- Carries a flowmeter's electronics head above a hot gas pipe and leads six sensor wires up to it, in a bundle 2.2 mm across. With 140 K between pipe and head, it may conduct 7 W at most.
- Heights are from the top of the mounting plate: 304 stainless, 6 mm thick, bored 22. Recess beneath: 26 across, 4 deep.
- Four screw heads, 10 across, stand on the plate on a 43 mm square.
- Below, a 316L probe tube, 18 outside and 14 inside, ends at -2 mm.
- Above, a 304 coupling has a socket 18 across and 4.5 deep. Its lower face may lie at 105 mm at most. A silicone disc 12.2 across must grip in the stem's top.
- Joints are permanent and gas-tight: 24 bar at proof, -40 to 220 °C.
- The head can twist the stem with an estimated 16 N m, and pipe vibration rocks it.
- 2,000 a year.

Heat sets the length. With a 12 mm bore through its 22 mm, 90 mm of 304 passes 16 W/m K × 267 mm² × 140 K / 90 mm = 6.6 W. With a 6 mm bore it would pass 8.8 W. Carbon steel, at about 50 W/m K, would pass 21 W.

It is turned from bar in one piece with its foot. The 21.9 mm spigot fills the plate's bore and ends flush underneath, where the recess leaves room for the weld beads. With 0.1 mm of play over 6 mm, the spigot alone could lean about 1°, so a foot 44 across, 3.4 mm clear of the screw heads, squares it on the plate. A 6 mm radius eases the corner above it, where rocking bends the stem most.

A socket 18.1 across and 4 deep locates the probe tube. Its 1.9 mm wall carries the head's twist down to the weld under the plate: 16,000 N mm / 1,100 mm³ = 15 MPa.

CAD program (FreeCAD, mm):

```python
"""Stem."""

import FreeCAD as App
import Part
from FreeCAD import Vector

PLATE_T = 6
FOOT_D, FOOT_H, FLARE_R = 44, 7, 6
STEM_D, STEM_L, STEM_BORE = 22, 90, 12  # length from the plate to the coupling
SOCKET_L, WELD_PLAY = 4, 0.1  # welded sockets
PROBE_D = 18


def section(*corners):
    """Half section of a round piece from corners (diameter, z), or (diameter, z, radius) where rounded."""
    points = [Vector(c[0] / 2, 0, c[1]) for c in corners]
    edges = []
    end = points[-1]
    for i, c in enumerate(corners):
        p = points[i]
        if len(c) == 3:  # rounded corners are square
            radius = c[2]
            u = (points[i - 1] - p).normalize()
            v = (points[(i + 1) % len(points)] - p).normalize()
            start, stop = p + u * radius, p + v * radius
            middle = p + (u + v) * (radius * (1 - 0.5 ** 0.5))
            edges.append(Part.LineSegment(end, start).toShape())
            edges.append(Part.Arc(start, middle, stop).toShape())
            end = stop
        else:
            edges.append(Part.LineSegment(end, p).toShape())
            end = p
    return Part.Face(Part.Wire(edges))


spigot, top = STEM_D - WELD_PLAY, STEM_L + SOCKET_L
half = section((0, -PLATE_T), (spigot, -PLATE_T), (spigot, 0), (FOOT_D, 0), (FOOT_D, FOOT_H, 1), (STEM_D, FOOT_H, FLARE_R),
               (STEM_D, STEM_L), (PROBE_D - WELD_PLAY, STEM_L), (PROBE_D - WELD_PLAY, top), (0, top))
stem = half.revolve(Vector(0, 0, 0), Vector(0, 0, 1), 360)
stem = stem.cut(Part.makeCylinder(STEM_BORE / 2, top + PLATE_T + 2, Vector(0, 0, -PLATE_T - 1)))
stem = stem.cut(Part.makeCylinder((PROBE_D + WELD_PLAY) / 2, SOCKET_L, Vector(0, 0, -PLATE_T)))  # takes the probe tube as drawn, its outside not turned

result = stem.removeSplitter()
Part.show(result)
```
